A folding deck chair needs a left armrest, 1,000 a year. It is carried only along its inner edge, by two members that stand 2 mm away from it.

Each member brings in a horizontal steel pin, square to that edge; the pins are 283 mm apart. A pin's 8 mm shoulder reaches 19 mm into the armrest and must seat firmly there. Beyond it come a 2 mm neck and an M6 thread, ending 31 mm in. The pin stays fixed in the armrest and turns in the member.

Stay within 50 mm of the inner edge. Behind the rear pin a leg swings in the same plane, so go no further than 40 mm past it. The front is free.

People lean on it with 400 N anywhere, even on the front tip, and rest bare arms on it in the sun. It stays out in the rain.

Bare arms in the sun ask for wood rather than metal, and rain for teak. I use a flat board, 374 x 50 x 22 mm, which goes 65 mm past the front pin as a hand grip and 26 mm past the rear one. The corners are R17 and the edges R2.

A thread in wood would work loose, so each pin screws into a brass cross dowel, 12 mm thick, and its shoulder seats on the brass. The dowel's hole is centred 25 mm from the edge, which puts its near side at 19 mm. It is drilled 18 mm deep from below and leaves 4 mm under an unbroken top. The pin's hole is 8 mm, snug, 36 mm deep and 12 mm below the top.

400 N on the front tip makes 26 Nm at the front pin. If only the 14 mm of solid width beyond the holes carried it, the stress would be 23 MPa, about a quarter of teak's strength. The outline is routed, and the holes are drilled in a jig.

The model, in FreeCAD:

```python
"""Armrest left."""

import FreeCAD as App
import Part
from FreeCAD import Vector

THICK = 22
ARM_WIDE = 50
ARM_EASE = 2
GAP = 2  # between the two members of a pivot
ARM_SPAN = 283
ARM_NOSE, ARM_TAIL = 65, 26
ARM_CORNER = 17
PIN_D = 8
HEAD_SUNK = 3
SHOULDER_LONG = 40
BARREL_D = 12
BARREL_LONG = 16
BARREL_HOLE = 12.2
ARM_DROP, ARM_HOLE_DEEP = 12, 36  # the pivots' holes: below an armrest's top, and into its edge
BARREL_AT = SHOULDER_LONG + HEAD_SUNK - THICK - GAP + BARREL_D / 2
BARREL_DEEP = THICK - ARM_DROP + BARREL_LONG / 2  # pushed home, a cross dowel is in line with its screw


def eased_arm():
    """A board with rounded edges, below z = 0: that is the armrest's top."""
    length = ARM_NOSE + ARM_SPAN + ARM_TAIL
    board = Part.makeBox(length, ARM_WIDE, THICK, Vector(-ARM_NOSE, 0, -THICK))
    upright = [e for e in board.Edges if e.BoundBox.ZLength > THICK / 2]
    board = board.makeFillet(ARM_CORNER, upright)
    level = [e for e in board.Edges if e.BoundBox.ZLength < THICK / 2]
    return board.makeFillet(ARM_EASE, level)


pivots = [0, ARM_SPAN]

arm = eased_arm()
for x in pivots:
    pin_hole = Part.makeCylinder(
        PIN_D / 2, ARM_HOLE_DEEP, Vector(x, 0, -ARM_DROP), Vector(0, 1, 0)
    )
    barrel_hole = Part.makeCylinder(
        BARREL_HOLE / 2, BARREL_DEEP, Vector(x, BARREL_AT, -THICK)
    )
    arm = arm.cut(pin_hole).cut(barrel_hole)

result = arm
Part.show(result)
```
